A driverless vehicle's control units, about 4.3 kg together, need one removable mounting that can be loaded on a bench. Coordinates (x forward, y left, mm) are from its centre.

- It stands on six 10 mm spacers, with M5 threads in the floor below, at x ±99 and y -188, 17, 197.
- Six long units lie along x at y -155, -109, -63, -17, 54 and 236; M4 screws at x ±81.
- Contactor at (-67, -232), M4 at ±30 along x.
- Fuse box at (41, -226), M4 at ±58 along x.
- Circuit board at (0, 140), M3 standoffs with 6 mm studs at x -80, 0, 80 and ±45 in y.
- Two 16 mm pillars stand at (-109, ±211).
- Free room: x from -120 to 117, y ±297. Higher up, two screw heads at y ±107 reach x -112, shelves reach in to y ±290 and two lift bars to y ±283.
- Cables need tying down.
- Dry indoor use; 200 a year.

Everything screws down from above, so a flat plate does the job and needs no folds. I choose 5 mm 5052 aluminium, laser-cut and tapped. An M4 thread gets seven turns in that thickness, so no nuts are needed underneath, where there is only a 10 mm gap. The plate stays uncoated and weighs about 1.6 kg.

At 218 x 544 mm it reaches just past the outermost units and stays inside the free room. The pillars stand on its rear edge, so two half-round notches of 10 mm radius pass them with 2 mm to spare.

Six 5.5 mm holes take the M5 screws through the spacers. Eight 6.5 mm holes along the two long edges take push-in cable ties. With the six screws out, the loaded tray lifts straight up, 3 mm clear of the two screw heads behind it.

The part in FreeCAD (millimetres):

```python
"""Tray. Its centre is at x = 189, y = 0 here, so each x is 189 more than in the brief; z = 0 is its underside."""

import FreeCAD as App
import Part
from FreeCAD import Vector

CLEAR = {3: 3.4, 4: 4.5, 5: 5.5, 6: 6.6, 8: 9, 10: 11}  # clearance holes, ISO 273


def grid(xs, ys):
    return [(x, y) for x in xs for y in ys]


def about(centre, half):
    return centre - half, centre + half


PILLARS = grid((80, 372), about(0, 211))
PILLAR_D = 16
TRAY_X = 189
TRAY = (218, 544, 5)
TRAY_POSTS = grid(about(TRAY_X, 99), (-188, 17, 197))
LONG_EARS = grid(about(0, 81), (0,))
DRIVERS = grid((TRAY_X,), (-155, -109, -63, -17))
CONVERTER_AT = (TRAY_X, 54)
COMPUTER_AT = (TRAY_X, 236)
CONTACTOR_AT = (122, -232)
CONTACTOR_EARS = grid(about(0, 30), (0,))
FUSE_BOX_AT = (230, -226)
FUSE_BOX_EARS = grid(about(0, 58), (0,))
BOARD_AT = (TRAY_X, 140)
BOARD_HOLES = grid((-80, 0, 80), about(0, 45))
TIE_HOLE = 6.5  # for push-mount cable ties
TRAY_TIES = grid(about(TRAY_X, 99), (-130, -40, 60, 150))


def dots(points, d, at=(0, 0)):
    """Round holes of one size."""
    return [Part.makeCylinder(d / 2, TRAY[2] + 2, Vector(at[0] + x, at[1] + y, -1)) for x, y in points]


def shifted(points, x, y):
    return [(x + u, y + v) for u, v in points]


TRAY_SCREWS = [*(p for at in [*DRIVERS, CONVERTER_AT, COMPUTER_AT] for p in shifted(LONG_EARS, *at)), *shifted(CONTACTOR_EARS, *CONTACTOR_AT), *shifted(FUSE_BOX_EARS, *FUSE_BOX_AT)]


def make_tray():
    tray = Part.makeBox(*TRAY, Vector(TRAY_X - TRAY[0] / 2, -TRAY[1] / 2, 0))
    corners = [e for e in tray.Edges if e.BoundBox.ZLength > TRAY[2] / 2]
    tray = tray.makeFillet(6, corners)
    holes = [
        *dots(TRAY_POSTS, CLEAR[5]),
        *dots(TRAY_SCREWS, 4),
        *dots(TRAY_TIES, TIE_HOLE),
        *dots(PILLARS, PILLAR_D + 4),
        *dots(BOARD_HOLES, 3, BOARD_AT),
    ]
    return tray.cut(holes).removeSplitter()


result = make_tray()
Part.show(result)
```
